When a balcony table is open, its brace pushes a round crossbar, 16 mm thick, against this part. The part sits under a 20 mm wide steel rib of the top. Forward distances count from the top's hinge axis, which lies 16 mm below the rib's underside. With the top square to its frame, the crossbar's centre is 172 mm forward and 12 mm below the rib. To level the top, the part must be able to hold the crossbar up to 14 mm nearer the hinge. The rib offers M6 threads at 104 and 124 mm. The crossbar pushes forward with up to 690 N, and must come free when the top is lifted by 10°. Expect rain; 40,000 a year.

An L with its foot under the rib and its leg in front of the crossbar holds the bar in a corner, so more load seats it harder. The foot is 4 mm thick, which fills the gap between rib and crossbar.

The leg is pushed 10 mm below the foot's mid-plane: 690 × 10 / 43 mm³ = 160 MPa in S235 strip 16 mm wide. In 3 mm strip it would be about 300 and yield. The leg hangs 28 mm below the foot, so at 10° of lift its tip clears the top of the bar by at least 2 mm. The inside bend radius of 5 mm stays clear of the round bar.

One slot takes both screws. Its end centres are 34 mm apart: 20 for the screws and 14 for the travel. If the screws slip, the slot's end stops the catch with the top square. The strip is pierced, cropped and folded, then tumbled, zinc plated and powder coated.

The part in FreeCAD (millimetres):

```python
"""Catch. The brace's crossbar sits in its inside corner. It slides along the rib to level the top where the frame leans in to the balusters;
should its screws slip, the slot's end stops it with the top square to the frame."""

import math

import FreeCAD as App
import Part
from FreeCAD import Vector

M6_CLEAR = 6.5
STRIP_T = 4
END_CHAMFER = 1.5
CATCH_W, CATCH_H, CATCH_R, CATCH_RISE = 16, 32, 5, 2
CATCH_FOOT, CATCH_SCREWS = 90, (56, 76)  # the crossbar lands between the leg and the screws however far the top is lifted
CATCH_TRAVEL = 14
CATCH_SLOT = (CATCH_SCREWS[0] - CATCH_TRAVEL, CATCH_SCREWS[1])


def prism(edges, direction):
    """The closed outline of the edges, extruded along direction."""
    return Part.Face(Part.Wire([e.toShape() for e in edges])).extrude(direction)


def bent_strip(width, arm, leg, radius, rise):
    """An L of strip. Its inside corner is the x axis; the arm runs to -y, the leg to -z and ends in an arc."""

    def point(y, z):
        return Vector(-width / 2, y, z)

    def bend_middle(r):
        return point(-radius + r * math.sqrt(0.5), -radius + r * math.sqrt(0.5))

    bottom = -leg - rise  # spare length, trimmed off by leg_end
    strip = prism(
        [
            Part.LineSegment(point(-arm, 0), point(-radius, 0)),
            Part.Arc(point(-radius, 0), bend_middle(radius), point(0, -radius)),
            Part.LineSegment(point(0, -radius), point(0, bottom)),
            Part.LineSegment(point(0, bottom), point(STRIP_T, bottom)),
            Part.LineSegment(point(STRIP_T, bottom), point(STRIP_T, -radius)),
            Part.Arc(point(STRIP_T, -radius), bend_middle(radius + STRIP_T), point(-radius, STRIP_T)),
            Part.LineSegment(point(-radius, STRIP_T), point(-arm, STRIP_T)),
            Part.LineSegment(point(-arm, STRIP_T), point(-arm, 0)),
        ],
        Vector(width, 0, 0),
    )
    end_corners = [
        e
        for e in strip.Edges
        if all(abs(v.Y + arm) < 1e-6 for v in e.Vertexes)
        and abs(e.Vertexes[0].X - e.Vertexes[-1].X) < 1e-6
    ]
    strip = strip.makeChamfer(END_CHAMFER, end_corners)

    left, right = Vector(-width / 2, 0, rise - leg), Vector(width / 2, 0, rise - leg)
    low_left, low_right = Vector(-width / 2, 0, bottom), Vector(width / 2, 0, bottom)
    leg_end = prism(
        [
            Part.Arc(left, Vector(0, 0, -leg), right),
            Part.LineSegment(right, low_right),
            Part.LineSegment(low_right, low_left),
            Part.LineSegment(low_left, left),
        ],
        Vector(0, STRIP_T, 0),
    )
    return strip.cut(leg_end)


r = M6_CLEAR / 2
near, far = -CATCH_SLOT[0], -CATCH_SLOT[1]
slot = prism(
    [
        Part.LineSegment(Vector(r, far, 0), Vector(r, near, 0)),
        Part.Arc(Vector(r, near, 0), Vector(0, near + r, 0), Vector(-r, near, 0)),
        Part.LineSegment(Vector(-r, near, 0), Vector(-r, far, 0)),
        Part.Arc(Vector(-r, far, 0), Vector(0, far - r, 0), Vector(r, far, 0)),
    ],
    Vector(0, 0, STRIP_T),
)
catch = bent_strip(CATCH_W, CATCH_FOOT - STRIP_T, CATCH_H - STRIP_T, CATCH_R, CATCH_RISE).cut(slot)

result = catch
Part.show(result)
```
